Four lamp ballasts stand side by side on a robot's deck, each held by one screw at the front, and something must hold their rear ears down yet let each ballast slide out forward. The ears are 2 mm thick and 22 mm wide, centred 15 and 45 mm each side of the middle; two 9 mm spacers, 2.5 mm high, stand on the deck at ±66 mm with M4 screws through them. In depth there are 13 mm between the ballasts' cases and a mast flange behind, the four ballasts weigh 0.72 kg together, jolts may reach 3 g, and the place is covered and dry; ten a year.

A flat bar across all four ears does the job: it rests on the two spacers and leaves 0.5 mm above the ears. A ballast then slides out once its single front screw is gone, and nobody has to reach behind it.

The bar is 146 × 11 mm, which fits the 13 mm space with a little to spare. It is laser-cut from 3.04 mm 5052 aluminium, with 4.5 mm holes at ±66 mm.

If the rear ears carry half the ballasts' weight at 3 g, that is 10.6 N. Over the 132 mm span it makes at most 0.35 N m, or about 21 MPa, so the bar needs no folded edge. The corners are rounded in plan only, and the laser leaves the edges along both faces sharp, so these are broken by about 0.3 mm after cutting to keep them from cutting the leads. It stays bare, since it is indoors under a cover.

CAD program (FreeCAD, mm):

```python
"""Ballast keeper."""

import FreeCAD as App
import Part
from FreeCAD import Vector

PLATE_T = 3.04
CLEAR = {3: 3.4, 4: 4.5, 5: 5.5, 6: 6.6, 8: 9}  # ISO 273 clearance holes
KEEPER = (146, 11)
KEEPER_SCREW_X = 66
SIDES = (1, -1)


def drill(shape, places, d, depth):
    """Holes along z at each place, reaching depth to either side of it."""
    holes = [
        Part.makeCylinder(d / 2, 2 * depth, Vector(x, y, -depth))
        for x, y in places
    ]
    return shape.cut(holes)


def make_ballast_keeper():
    length, width = KEEPER
    keeper = Part.makeBox(length, width, PLATE_T, Vector(-length / 2, -width / 2, 0))
    corners = [
        e for e in keeper.Edges
        if e.BoundBox.ZLength > PLATE_T / 2
    ]
    keeper = keeper.makeFillet(2, corners)
    return drill(keeper, [(side * KEEPER_SCREW_X, 0) for side in SIDES], CLEAR[4], 5)


result = make_ballast_keeper()
Part.show(result)
```
